A hand knob locks a sliding antenna arm on a road robot by pressing a brass pad, 12 mm across and 6 high, down on a 15 mm wide rail, and this part fills the space between the rail and the steel bracket 13 mm above it. On the rail's centre line, with the knob's axis as datum, two M5 screws pass down at ±14 mm to a jaw that needs a firm, level seat 1.5 mm above the rail's top; the bracket has 4.5 mm holes at ±13 mm, 25 and 54 mm ahead, and ends 63 mm ahead, while the rail's carriage begins 9.6 mm behind. The knob presses with about 1.5 kN, outdoors, and 200 robots are built a year.

What matters is one thickness: 13 - 1.5 = 11.5 mm from bracket to jaw seat. The block is sawn from 6061-T6 flat bar and faced to that size, so the jaw's small running gap starts from a machined surface and not from bar as drawn.

It is a plain rectangle, 40 mm wide and 70 long. It ends 9 mm behind the knob's axis, 0.6 short of the carriage, and runs 61 mm forward, where four M4 threads hold it to the bracket, away from the clamping screws.

On the knob's axis a 12.2 mm hole guides the brass pad with 0.1 mm a side, so it moves only up and down and can't be dragged along by the rail. The two M5 screws pass in 5.5 mm holes. They draw the jaw against the block, which sees only compression from them; the knob's own force runs through screws and jaw.

The part in FreeCAD (millimetres):

```python
"""Clamp block. Forward is -y, the knob's axis stands at y = 19, and z = 0 is the underside, where the jaw seats."""

import FreeCAD as App
import Part
from FreeCAD import Vector

SIDES = (1, -1)
CLEAR = {3: 3.4, 4: 4.5, 5: 5.5, 6: 6.6, 8: 9}  # clearance holes
ARM_T = 4
CLAMP_Y, CLAMP_W, CLAMP_T, CLAMP_SCREW_X, KNOB_Y = (-42, 28), 40, 11.5, 14, 19
CLAMP_PAD_D = 12


def pairs(z, *points):
    """Seats at (x, y) and (-x, y)."""
    return [Vector(side * x, y, z) for x, y in points for side in SIDES]


CLAMP_SEATS, JAW_SEATS = pairs(CLAMP_T + ARM_T, (13, -6), (13, -35)), pairs(0, (CLAMP_SCREW_X, 0))


def bore(places, d, depth):
    """Holes down from each place."""
    return [Part.makeCylinder(d / 2, depth + 0.5, place - Vector(0, 0, depth)) for place in places]


block = Part.makeBox(CLAMP_W, CLAMP_Y[1] - CLAMP_Y[0], CLAMP_T, Vector(-CLAMP_W / 2, CLAMP_Y[0], 0))
holes = bore(CLAMP_SEATS, 4, CLAMP_T + ARM_T + 1)
top = Vector(0, KNOB_Y, CLAMP_T)
holes += bore([top + seat for seat in JAW_SEATS], CLEAR[5], CLAMP_T + 1)
holes += bore([top], CLAMP_PAD_D + 0.2, CLAMP_T + 1)

result = block.cut(holes)
Part.show(result)
```
